A crimped contact is pushed into a plastic solar connector from behind and must lock there. This part goes in first and does the locking.
- Datum: the floor of the housing's pocket, measuring backwards.
- Pocket: square, 5.94 mm at the floor and 6.10 at 8.5 mm back, corners R1.0, about 10.8 mm deep, smooth, with no ledge.
- Contact: round, 5.3 mm, with a groove 4.5 mm across all the way round. The groove runs from 0.3 mm ahead of the floor to 2.3 mm behind it. The contact may arrive at any angle, and the housing stops it going further forward.
- Load: take 50 N backwards on the contact, as if one contact took the whole plugging force.
- Pressed in by machine, never removed; -40 to 110 °C.
- 1.6 million a year, the same part for pins and sockets.

With no ledge to hook on, the clip must bite the plastic. It is a square sleeve in 0.2 mm stainless spring strip, 6.0 mm outside and 8.5 long, so it is 0.06 tight at the pocket floor.

Each side has two lances, 2.4 wide. At the back a spur, cut free for only 1.4 mm to stay stiff, leans out 20° and digs in when the clip is pushed backwards. At the front a tongue, freed for 4 mm so that it flexes, leans in 7°. The contact pushes the tongues aside; they then drop about 0.3 mm behind its groove's shoulder. Four alike sides mean that neither clip nor contact needs turning to fit.

It is stamped in a progressive die with the burr outside, since that edge does the biting, and then folded shut with a 0.3 mm seam, which splits the lances of one side down the middle. Whether the spurs hold 50 N needs a pull test.

CAD program (FreeCAD, mm):

```python
"""Contact clip. A square spring sleeve with its seam on +y. Each side has a tongue that catches the contact and a spur that bites the housing.
z runs forwards, and the floor of the housing's pocket is at CLIP_TO."""

import math

import FreeCAD as App
import Part
from FreeCAD import Vector

CLIP_W = 6
CLIP_FROM = 2.2
CLIP_TO = 10.7
CLIP_T = 0.2
CLIP_R = 0.8
LANCE_W, LANCE_GAP, TONGUE_L, SPUR_L = 2.4, 0.3, 4, 1.4  # the tongues are long, to spring; the spurs are short, to bite
TONGUE_BENT, TONGUE_ANGLE, SPUR_BENT, SPUR_ANGLE = 3.6, 7, 1, 20  # tongues catch 0.3 deep; the spurs' burr faces the housing

mid = (CLIP_W - CLIP_T) / 2
spur_a, tongue_a = math.radians(SPUR_ANGLE), math.radians(TONGUE_ANGLE)
heel, knee = Vector(mid, 0, CLIP_FROM + SPUR_BENT), Vector(mid, 0, CLIP_TO - TONGUE_BENT)
spur = heel + Vector(math.sin(spur_a), 0, -math.cos(spur_a)) * SPUR_BENT
tongue = knee + Vector(-math.sin(tongue_a), 0, math.cos(tongue_a)) * TONGUE_BENT


def lance_side(d):
    """Corners of the lance's face at d from its middle, from spur to tongue."""
    return [
        spur + Vector(math.cos(spur_a), 0, math.sin(spur_a)) * d,
        heel + Vector(1, 0, math.tan(spur_a / 2)) * d,
        knee + Vector(1, 0, math.tan(tongue_a / 2)) * d,
        tongue + Vector(math.cos(tongue_a), 0, math.sin(tongue_a)) * d,
    ]


def edges_at(shape, points):
    """Edges that have their centre at one of the points."""
    return [e for e in shape.Edges if any((e.CenterOfMass - p).Length < 1e-4 for p in points)]


def rounded_square(width, radius):
    """Square block as high as the clip, with its upright edges rounded."""
    height = CLIP_TO - CLIP_FROM
    block = Part.makeBox(width, width, height, Vector(-width / 2, -width / 2, CLIP_FROM))
    return block.makeFillet(radius, [e for e in block.Edges if e.BoundBox.ZLength > height / 2])


def around(shape):
    """The shape on all four sides of the clip."""
    return [shape.rotated(Vector(0, 0, 0), Vector(0, 0, 1), angle) for angle in (0, 90, 180, 270)]


outer, inner = lance_side(CLIP_T / 2), lance_side(-CLIP_T / 2)
profile = Part.Face(Part.makePolygon(outer + inner[::-1] + outer[:1]))
lance = profile.extrude(Vector(0, LANCE_W, 0)).translated(Vector(0, -LANCE_W / 2, 0))
# the two bends go opposite ways
lance = lance.makeFillet(CLIP_R, edges_at(lance, [outer[1], inner[2]]))
lance = lance.makeFillet(CLIP_R + CLIP_T, edges_at(lance, [inner[1], outer[2]]))

sleeve = rounded_square(CLIP_W, CLIP_R + CLIP_T).cut(rounded_square(CLIP_W - 2 * CLIP_T, CLIP_R))
window_w = LANCE_W + 2 * LANCE_GAP
for z, length in ((CLIP_FROM, SPUR_L), (CLIP_TO, TONGUE_L)):
    window = Part.makeBox(2 * CLIP_T, window_w, 2 * length, Vector(mid - CLIP_T, -window_w / 2, z - length))
    sleeve = sleeve.cut(around(window))
sleeve = sleeve.fuse(around(lance)).removeSplitter()
sleeve = sleeve.cut(Part.makeBox(LANCE_GAP, CLIP_W, 2 * CLIP_TO, Vector(-LANCE_GAP / 2, 0, 0)))

result = sleeve.removeSplitter()
Part.show(result)
```
